The height of a wafer tool's load port is set with one screw at its foot. The screw stands on a small plate that rests on the tool; this part holds the screw on the port.

- Make 400 a year, one for each port.
- Screw: M6 x 50 with a hexagon head, threaded up to the head, upright, its axis 6 mm before the front face of the port's lower cross bar.
- Plate: its top edge, on which the screw stands, moves 10 mm up and down from its middle position. The screw must follow it all the way.
- Seat: the cross bar's flat face, 8 mm thick, from 10 to 40 mm above that middle position and 50 mm to either side of the screw.
- Load: the port's weight, 55 x 9.81 = 540 N, upward along the screw while it is turned.
- A spanner must reach the head from the front.

This is a nut with a foot: it takes 540 N from a turning screw into the cross bar. A plain block of 6061, 44 x 18 x 13 mm, milled and anodised, does that.

The M6 thread runs through the full 18 mm, three times its diameter, because the screw turns in aluminium under load. The block's underside is 13 mm above the plate's middle position. The screw then projects 3 to 23 mm below, and at least 50 − 23 − 18 = 9 mm stays above for the spanner.

With the axis 6 mm from the seat, 3 mm of metal remains behind the thread and 4 mm before it.

Two M5 screws, 28 mm apart, hold the block. The load tips it about its top edge, 9 mm above them, and pulls 540 x 6/9 = 360 N on the pair, which is little for M5. They enter the 8 mm bar by 7 mm.

The part in OpenSCAD (millimetres):

```openscad
// Jack block, laid on its seat: z = 0 is the cross bar's front face, z points to the front and y up.
// y = 0 is 22 mm above the middle position of the plate's top edge.

$fn = 96;

JACK_BLOCK_SIZE = [44, 18, 13];
JACK_BLOCK_SCREW_PITCH = 28;
JACK_BLOCK_SCREW_CLEARANCE = 5.5;  // M5
JACK_SCREW_D = 6;  // threaded up to its head
JACK_SCREW_Z = 6;

eps = 0.01;

width = JACK_BLOCK_SIZE[0];
height = JACK_BLOCK_SIZE[1];
deep = JACK_BLOCK_SIZE[2];

module jack() {
    difference() {
        translate([-width / 2, -height / 2, 0])
            cube(JACK_BLOCK_SIZE);

        // Clearance holes
        for (x = [-1, 1] * JACK_BLOCK_SCREW_PITCH / 2)
            translate([x, 0, -eps])
                cylinder(d = JACK_BLOCK_SCREW_CLEARANCE, h = deep + 2 * eps);

        // Tapped hole through the block
        translate([0, 0, JACK_SCREW_Z])
            rotate([90, 0, 0])
                cylinder(d = JACK_SCREW_D, h = height + 2 * eps, center = true);
    }
}

jack();
```
